A small servo drives a worm through a toothed belt. I need the plate that joins the two, 200 a year, inside a sealed housing.

Datum: the worm's axis, seen along it; first number sideways, second up.

- The plate is screwed to the end face of the worm's carrier, 29 mm wide, from −20 to +14 mm. M3 threads at (−11, −11), (11, −11) and (11, 10).
- A ball bearing, 22 mm outside and 8 mm bore, sits flush in that face. The plate must keep its outer ring in, clear of the inner one. When the worm drives one way, it pushes the bearing against the plate with up to 610 N.
- The servo, 42 mm in diameter, sits on the carrier's side, axis at (−8, 41). It has a 22 mm pilot and two M3 threads 16 mm to either side.
- The belt runs 8.3 mm outside the plate's middle and pulls the servo with up to 60 N. It needs about 1 mm of tensioning each way.

One flat plate can hold the servo, tension the belt and retain the bearing. It is laser cut from 3 mm 5052-H32, with no machining afterwards.

A 17 mm hole on the worm's axis lets shaft and inner ring turn freely and leaves a 2.5 mm edge over the bearing's outer ring, so no separate retaining ring is needed.

The servo's pilot and its two screws sit in upright slots that allow 1 mm each way. The servo's axis lies almost straight above the worm's, so nearly all of that travel goes into the belt. The pilot slot is 22.3 mm wide and keeps the servo from shifting sideways.

The belt's pull acts 8.3 mm off the plate and bends it between carrier and servo, where it is 32.5 mm wide: 60 × 8.3/49 = 10 N/mm².

The worm's thrust loads the plate more. Nearly all of it goes to the two screws that lie diagonally across the 17 mm hole, 30.4 mm apart, with about 305 N each, which M3 screws hold easily. Taken as a bar between them, loaded at its middle and with about 25 mm of metal beside the holes, the plate sees at most 610 × 30.4/4 / (25 × 3²/6) = 124 N/mm². Even with the belt's 10 on top, that is below the 160 or so at which 5052-H32 yields.

The outline follows the carrier below and widens to 45.5 mm round the servo, with 20 mm corners on top.

The part in build123d (millimetres):

```python
"""Motor plate. The worm's axis is at (0, 20) here, so heights are 20 more than in the brief."""

import math
from build123d import *

ADD = Mode.ADD
CUT = Mode.SUBTRACT
CLEAR = {3: 3.4, 4: 4.5, 5: 5.5, 6: 6.6, 8: 9}  # clearance holes to ISO 273


def polar(radius, count, start=0, centre=(0, 0)):
    """Points evenly spaced on a circle."""
    turns = [math.radians(start + 360 * k / count) for k in range(count)]
    return [(centre[0] + radius * math.cos(a), centre[1] + radius * math.sin(a)) for a in turns]


WORM_UP = 20
CARRIER_HALF = 14.5
PLATE_T = 3
PLATE_SCREWS = [(-11, 9), (11, 9), (11, 30)]
SERVO_AT = (-8, 61)
SERVO_PILOT = 22
SERVO_SCREWS = polar(16, 2)


def outline(corners, plane=Plane.XY):
    """A sketch through corners (u, v) or (u, v, radius)."""
    if sum(a[0] * b[1] - a[1] * b[0] for a, b in zip(corners, corners[1:] + corners)) < 0:
        corners = corners[::-1]
    with BuildSketch(plane) as sketch:
        Polygon(*[c[:2] for c in corners], align=None)
        for u, v, radius in (c for c in corners if len(c) > 2 and c[2]):
            fillet(sketch.vertices().sort_by_distance((u, v, 0))[0], radius)
    return sketch.sketch


def rounds(plane, points, d, length, mode=ADD):
    """Round bosses that stand on a plane; a negative length goes behind it."""
    with BuildSketch(plane) as sketch:
        with Locations(*points):
            Circle(d / 2)
    extrude(sketch.sketch, length, dir=plane.z_dir, mode=mode)


def holes(plane, points, d, depth):
    rounds(plane, points, d, depth, CUT)


v, w = SERVO_AT
with BuildPart() as plate:
    extrude(outline([(-CARRIER_HALF - 2, 3, 3), (CARRIER_HALF + 1.5, 3, 3), (CARRIER_HALF + 1.5, w + 20, 20),
                     (v - 21.5, w + 20, 20), (v - 21.5, w - 14, 8), (-CARRIER_HALF - 2, 34, 8)]), PLATE_T)
    holes(Plane.XY, [(0, WORM_UP)], 17, PLATE_T)
    holes(Plane.XY, PLATE_SCREWS, CLEAR[3], PLATE_T)
    with BuildSketch():  # slots, to tension the belt
        with Locations(SERVO_AT):
            SlotCenterToCenter(2, SERVO_PILOT + 0.3, rotation=90)
            with Locations(*SERVO_SCREWS):
                SlotCenterToCenter(2, CLEAR[3], rotation=90)
    extrude(amount=PLATE_T, mode=CUT)

result = plate.part
```
